A rail transfer cart has a 10 mm steel deck, 2,750 mm wide. This member edges the deck across each end.

- It lies under the deck, with its outer face 8 mm inside the deck's edge.
- Side members of the same height meet it at right angles; their outer faces are 2,734 apart. The corners must close, with no open ends.
- A 10 mm skirt plate hangs below it, its top edge 100 under the deck's underside.
- At the cart's front end a sensor hangs from the middle of its underside on two M6 bolts, 60 apart along the member and 32 in from its outer face.
- Load: 1.1 kN per metre from the deck, over a free span of 1,700.
- The deck is welded to its top, and upright plates brace it from behind, 850 and 940 either side of the middle.
- At one end of the cart, two arms, 100 high and welded to its outer face, carry a cabinet and stand of about 70 kg, centred 300 out from the outer face, near one corner.
- Workshop air; 120 a year.

The member has to fill 100 mm between deck and skirt, show a flat face outward and offer a ledge for the sensor. A channel of 100 x 50 x 6 in S235 does all three with its web outward. A closed tube with the same wall would weigh nearly half as much again.

The span bends it with 1.1 x 1.7² / 8 = 0.4 kN m. The section modulus is about 33 cm³, so the stress is 12 MPa, and the cabinet's arms have a full-height web to be welded to.

The cabinet also twists the member, with 70 x 9.81 x 0.3 = 206 N m, and an open channel alone is weak in twist. But the deck holds its top, so the arms push the lower flange inward with 206 / 0.094 = 2.2 kN. Between the last upright plate and the corner, 430 apart, this bends the flange with at most 2.2 x 0.43 / 4 = 0.24 kN m. Its section modulus that way is 6 x 50² / 6 = 2.5 cm³, so the stress is about 95 MPa, against a yield of 235.

It is sawn from stock, 2,734 long on the web, with a 45 degree mitre at each end. The mitres close the corners without end plates. Two M6 holes are tapped straight through the 6 mm lower flange, 32 from the web's outer face and 30 either side of the middle.

The model, in build123d:

```python
"""End beam, along z: its web's outer face is y = 0, and its underside faces +x."""

from build123d import *

DECK_W = 2750
OVERHANG = 8
FRAME_Y = DECK_W / 2 - OVERHANG
BEAM_H, BEAM_B, BEAM_T = 100, 50, 6
SENSOR_IN = 32
SENSOR_BOLTS = 60
X = Vector(1, 0, 0)
Y = Vector(0, 1, 0)


def spot(origin, z, x):
    return Location(Plane(origin, x_dir=x, z_dir=z))


def channel(h, b, t):
    with BuildSketch() as sketch:
        Rectangle(h, b, align=(Align.CENTER, Align.MIN))
        with Locations((0, t)):
            Rectangle(h - 2 * t, b, align=(Align.CENTER, Align.MIN), mode=Mode.SUBTRACT)
    return sketch.sketch


def mitred_beam(half):
    with BuildPart() as beam:
        extrude(channel(BEAM_H, BEAM_B, BEAM_T), amount=half, both=True)
        for end in (1, -1):
            split(bisect_by=Plane((0, 0, end * half), z_dir=(0, -1, -end)))
    return beam.part


SENSOR_HOLES = [(BEAM_H / 2, SENSOR_IN, side * SENSOR_BOLTS / 2) for side in (1, -1)]

with BuildPart() as beam:
    add(mitred_beam(FRAME_Y))
    with Locations(*[spot(at, X, Y) for at in SENSOR_HOLES]):
        Hole(6 / 2, BEAM_T)

result = beam.part
```
